A tie rod keeps a robot's tool level. Its lower end needs a fixed point on the turret, high behind the shoulder. Positions count forward and up from the lowest turret thread.

- Turret face: M10 threads at heights 0, 32 and 64 mm, and two 6 mm dowel holes at 16 and 48, all in one vertical line. A wall of the turret stands out 24 mm forward of that line, up to a height of 80 mm.
- Rod pin: centre 44.3 forward and 243 up. Its flange, 43 mm across, seats 18 mm out from the turret face, with a 16 mm spigot 6 long and four M4 screws on a 32 mm circle.
- The arm's stop tab swings past at the same depth. Keep 187 mm free round the shoulder axis, which lies 245 forward and 166 up.
- Rod force: 1 kN, push or pull, in changing directions, 23 mm out from the flange's seat.
- It must return to the same place after removal. 300 a year.

Both faces are parallel and 18 mm apart, so a piece of plate does the whole job. I cut S235 by plasma, face both sides, then bore and drill it. A casting would need a pattern and the same machining.

The outline climbs from the screws and hooks forward to the pin. Its round end, 45 mm across, stays 192 mm from the shoulder axis, 5 mm outside the tab's path.

The worst section is at the top screw, 179 mm below the pin. There the plate is about 46 mm wide, and 1 kN across it makes 179 N m and about 34 MPa. The rod pulls 23 mm outside the plate, so the part of its force that runs up or down bends the plate sideways too. With a slanting pull the two add up to about 47 MPa at one corner, a fifth of what S235 yields at.

The screw heads sink 10 mm, which leaves 8 mm under them. Two reamed 6 mm holes bring the anchor back to its place, so the tool's level needn't be set again. The pin's M4 threads go right through.

CAD program (FreeCAD, mm):

```python
"""Rod anchor. x runs forward and z up from the floor under the turret's axis, so the lowest turret thread lies at x = -125, z = 254.
The turret face is at y = -73, and the pin's seat at y = -91. J2 is the shoulder axis."""

import math

import FreeCAD as App
import Part
from FreeCAD import Vector


def polar(radius, angle, about=(0, 0)):
    return (about[0] + radius * math.cos(math.radians(angle)), about[1] + radius * math.sin(math.radians(angle)))


def ring(circle, count, start=0, about=(0, 0)):
    return [polar(circle / 2, start + 360 * k / count, about) for k in range(count)]


SHOULDER_X, SHOULDER_Z = 120, 420
ROD_Y = -114  # the tie rod's plane
J2 = (SHOULDER_X, SHOULDER_Z)
LEAD = 0.5
CLEAR = {3: 3.4, 4: 4.5, 5: 5.5, 6: 6.6, 8: 9, 10: 11, 14: 15.5}
ANCHOR_THICK, ANCHOR_SCREWS, ANCHOR_DOWELS = 18, [(-125, 254), (-125, 286), (-125, 318)], [(-125, 270), (-125, 302)]
ANCHOR_FOOT, ANCHOR_FRONT, ANCHOR_HEEL, ANCHOR_BELLY = 238, -107, -143, (-155, 390)
PIN_BOSS = 45
PIN_FLANGE_THICK = 10
PIN_SHOULDER = 2.5
PIN_PILOT = 16
BALL_WIDTH = 21
PIN_SEAT = BALL_WIDTH / 2 + PIN_SHOULDER + PIN_FLANGE_THICK  # from the rod's plane to the face that carries its pin

HORN_Y = ROD_Y + PIN_SEAT
ANCHOR_PIN = polar(215, 159, J2)  # from J2 to the anchor's pin
PIN_SCREWS = ring(32, 4, about=ANCHOR_PIN)


def spot(point):
    """A point (x, z) on the pin's seat."""
    return Vector(point[0], HORN_Y, point[1])


def line(a, b):
    return Part.makeLine(spot(a), spot(b))


def arc(a, b, c):
    return Part.Arc(spot(a), spot(b), spot(c)).toShape()


def anchor_outline():
    back = polar(PIN_BOSS / 2, 145, ANCHOR_PIN)
    front = (ANCHOR_FRONT, 410)
    throat = polar(PIN_BOSS / 2, -35, ANCHOR_PIN)

    # the throat's arc leaves the front edge straight up
    dx, dz = throat[0] - front[0], throat[1] - front[1]
    radius = (dx**2 + dz**2) / (2 * dx)
    centre = (front[0] + radius, front[1])
    end = math.degrees(math.atan2(dz, dx - radius))
    throat_middle = polar(radius, (180 + end) / 2, centre)

    r = 6  # the foot's corners
    heel_corner = (ANCHOR_HEEL + r, ANCHOR_FOOT + r)
    front_corner = (ANCHOR_FRONT - r, ANCHOR_FOOT + r)

    return Part.Face(Part.Wire([
        arc(back, ANCHOR_BELLY, (ANCHOR_HEEL, 280)),
        line((ANCHOR_HEEL, 280), (ANCHOR_HEEL, ANCHOR_FOOT + r)),
        arc((ANCHOR_HEEL, ANCHOR_FOOT + r), polar(r, 225, heel_corner), (ANCHOR_HEEL + r, ANCHOR_FOOT)),
        line((ANCHOR_HEEL + r, ANCHOR_FOOT), (ANCHOR_FRONT - r, ANCHOR_FOOT)),
        arc((ANCHOR_FRONT - r, ANCHOR_FOOT), polar(r, 315, front_corner), (ANCHOR_FRONT, ANCHOR_FOOT + r)),
        line((ANCHOR_FRONT, ANCHOR_FOOT + r), front),
        arc(front, throat_middle, throat),
        arc(throat, polar(PIN_BOSS / 2, 55, ANCHOR_PIN), back),
    ]))


def bores(points, size, depth):
    """Cylinders that go down from the pin's seat, toward the turret."""
    return [Part.makeCylinder(size / 2, depth, spot(p), Vector(0, 1, 0)) for p in points]


ANCHOR_CUTS = [
    # pin pilot
    Part.makeCone(PIN_PILOT / 2 + LEAD, PIN_PILOT / 2, LEAD, spot(ANCHOR_PIN), Vector(0, 1, 0)),
    *bores([ANCHOR_PIN], PIN_PILOT, 7),
    # pin screws
    *bores(PIN_SCREWS, 4, ANCHOR_THICK),
    # anchor screws
    *bores(ANCHOR_SCREWS, CLEAR[10], ANCHOR_THICK),
    # screw heads
    *bores(ANCHOR_SCREWS, 18, 10),
    # dowels
    *bores(ANCHOR_DOWELS, 6, ANCHOR_THICK),
]

anchor = anchor_outline().extrude(Vector(0, ANCHOR_THICK, 0))
for tool in ANCHOR_CUTS:
    anchor = anchor.cut(tool)

result = anchor
Part.show(result)
```
